- Covers the free front edge of a clear plastic safety pane, where people pass and put their hands.
- The edge is straight and vertical, 1,065.5 long; the pane is 6 thick.
- Datum: the pane's front edge. The guard's own front face lies 3 ahead of it, and the cover shouldn't stand out beyond that.
- A post's cap lies 0.5 below the pane's lower end.
- It must stay on when brushed by a sleeve, come off by hand when the pane is changed, and leave no residue.
- Wiped with alcohol and water, at 18 to 28 °C.
- 80 a year.

A rubber channel that grips the pane by itself needs no glue, so it leaves nothing behind and comes off by hand. EPDM stands alcohol and water, and an extruded strip only has to be cut to length, here 1,065.5, the full height of the edge.

The slot is 5.4 wide for a 6 mm pane. Each jaw is therefore pushed out by 0.3 and keeps pressing on the plastic along the whole length. The jaws are 1.3 thick and reach 4 over the pane, so they hide little of the view.

The back is 1 mm thick. It stands only that far ahead of the pane's edge and stays 2 mm behind the guard's front face, where nothing catches it.

The section has no barbs or lips, because there is no slot round it to hold on to; the squeeze alone keeps it in place.

The model, in build123d:

```python
"""Edge trim. The pane's front edge lies on y = 4 and starts at z = 0; +y points ahead of the pane."""

from build123d import *

PROFILE = 40
SLOT_LIP = 4
CAP_T = 2
GUARD_RAIL_Z = 830
GUARD_H = 1920
HALF = PROFILE / 2
GUARD_WAIST = GUARD_RAIL_Z + HALF
PANE_T = 6
PANE_LOW, PANE_TOP = GUARD_WAIST + 0.5, GUARD_H - CAP_T - 2
PANE_H = PANE_TOP - PANE_LOW
UP = (0, 0, 1)


def pane_channel(width, depth, bite, length, barb=0):
    """A rubber channel along +z with its mouth on y = 0; its jaws squeeze the pane. Barbs are only for a channel that sits in a slot; this trim has none."""
    jaw, side = PANE_T / 2 - 0.3, width / 2
    barbs = [(side, SLOT_LIP), (side + barb, SLOT_LIP), (side, SLOT_LIP + 3)] if barb else []
    half = [(jaw, bite), (jaw, 0), (side, 0), *barbs, (side, depth)]
    with BuildSketch() as section:
        Polygon(*half, *[(-x, y) for x, y in half[::-1]], align=None)
    extrude(section.sketch, length, dir=UP)


with BuildPart() as trim:
    pane_channel(PANE_T + 2, 5, 4, PANE_H)

result = trim.part
```
